This small gear sits on a toy flywheel's shaft and takes the drive from two sides. Take heights from the underside of the mating gears, mm.

Both mates are acetal, 3 wide, module 0.6, 20° pressure angle. One has 15 teeth, shifted +0.2 module, 7.53 from the shaft; our gear must turn 5/3 times as fast as it. The other has 26 unshifted teeth, 10.71 away. The shaft has a 2.1 mm knurl from −5 to +3. The flywheel's recess has its floor at −4.9, 14 across. A fixed plate from −1.4 to −0.2 has a 7.5 mm hole round the shaft. The upper ball bearing starts at +3.9; its inner ring is 3 mm across, and its outer ring mustn't be touched. Leave about 0.25 of end play there.

Worst torque is 54 N mm, from a child's hard pull. Usual top speed is 8,800 rpm, greased. 200,000 a year.

A speed ratio of 5/3 against 15 teeth gives 9 teeth. So few would have thin roots, so the profile is shifted by 0.35 module, which also closes both centre distances. The roots are fully rounded.

54 N mm at the 2.7 mm pitch radius is 20 N. With all of it at the tip of one tooth, 6 × 20 × 1.06 / (3 × 1.04²) = 39 MPa, against about 65 for acetal. A moulded acetal gear is therefore strong enough, and no cut metal one is needed.

The bore is 2.02 mm, a 0.08 mm press on the knurl. A 4.2 mm hub reaches down through the plate's hole to the recess floor, which sets the gear's height and gives the press its length.

On top, a nose stops 0.25 mm below the bearing. It is chamfered from 3.8 to 3 mm, so when the toy is upside down it bears on the inner ring alone.

The model, in CadQuery:

```python
"""Flywheel pinion. Its hub is pressed down onto the flywheel; upside down, its nose bears on the upper bearing's inner ring"""

import math
import cadquery as cq

CORE_DRAFT = 0.6
PRESS = 0.08
PRESSURE = 20
THINNING = 0.06
MODULE = 0.6
PINION_N = 9
PINION_SHIFT = 0.35
PINION = (MODULE, PINION_N, PINION_SHIFT, 0.9)
GEAR_Z = 34.9
GEAR_TOP = 37.9
GEAR_W = GEAR_TOP - GEAR_Z
GEAR_HUB_D = 3.8
FLYWHEEL_T = 7
FLYWHEEL_Z = 26
FLYWHEEL_WELL = (17, 14, 3)
UPPER_BEARING_Z = 38.8
END_PLAY = 0.25
PINION_KNURL_D = 2.1
WELL_FLOOR = FLYWHEEL_Z + FLYWHEEL_T - FLYWHEEL_WELL[2]


def tan(degrees):
    return math.tan(math.radians(degrees))


def mouth(at, way, d, lead=0.3):
    """The lead-in of a hole."""
    return cq.Solid.makeCone(d / 2 + lead, d / 2 - 0.1, lead + 0.1, cq.Vector(*at), cq.Vector(*way))


def tip_radius(gear):
    module, teeth, shift, addendum = gear
    return module * (teeth / 2 + shift + addendum)


def base_radius(gear):
    return gear[0] * gear[1] / 2 * math.cos(math.radians(PRESSURE))


def half_tooth(gear, r):
    """Half the angle that a tooth takes at radius r: an involute with backlash, and parallel flanks under the base circle."""
    (module, teeth, shift, _), base = gear, base_radius(gear)
    if r < base:
        return math.asin(base * math.sin(half_tooth(gear, base)) / r)
    involute = lambda angle: math.tan(angle) - angle
    return (math.pi / 2 + 2 * shift * tan(PRESSURE) - THINNING / module) / teeth + involute(math.radians(PRESSURE)) - involute(math.acos(base / r))


def spur(gear):
    """Teeth with fully rounded roots; one points along +x."""
    (module, teeth, shift, _), base, tip = gear, base_radius(gear), tip_radius(gear)
    root, pitch = module * (teeth / 2 + shift - 1.25), 2 * math.pi / teeth
    foot = root + 0.38 * module
    polar = lambda r, angle: (r * math.cos(angle), r * math.sin(angle))
    flank = lambda r, side, k: polar(r, k * pitch + side * half_tooth(gear, r))
    radii = [base + (tip - base) * (n / 4) ** 1.5 for n in range(5)]
    outline = cq.Workplane("XY").moveTo(*flank(foot, -1, 0))
    for k in range(teeth):
        outline = (
            outline.lineTo(*flank(base, -1, k))
            .spline([flank(r, -1, k) for r in radii[1:]], includeCurrent=True)
            .lineTo(*flank(tip, 1, k))
            .spline([flank(r, 1, k) for r in radii[-2::-1]], includeCurrent=True)
            .lineTo(*flank(foot, 1, k))
            .threePointArc(polar(root, (k + 0.5) * pitch), flank(foot, -1, k + 1))
        )
    return outline.close()


foot = WELL_FLOOR - GEAR_Z
hub_r = GEAR_HUB_D / 2 + 0.2
nose_r = GEAR_HUB_D / 2
nose_top = GEAR_W + UPPER_BEARING_Z - END_PLAY - GEAR_TOP
nose_lead = 0.4

# The drafted hub under the teeth and the chamfered nose above them
core = (
    cq.Workplane("XZ")
    .polyline([
        (0, foot),
        (hub_r + foot * tan(CORE_DRAFT), foot),
        (hub_r, 0),
        (nose_r, 0),
        (nose_r, nose_top - nose_lead),
        (nose_r - nose_lead, nose_top),
        (0, nose_top),
    ])
    .close()
    .revolve(360, (0, 0), (0, 1))
)

result = (
    spur(PINION)
    .extrude(GEAR_W)
    .union(core)
    .faces("<Z")
    .workplane(origin=(0, 0, foot))
    .hole(PINION_KNURL_D - PRESS)
    .cut(cq.Workplane(obj=mouth((0, 0, foot), (0, 0, 1), PINION_KNURL_D, 0.2)))
)
```
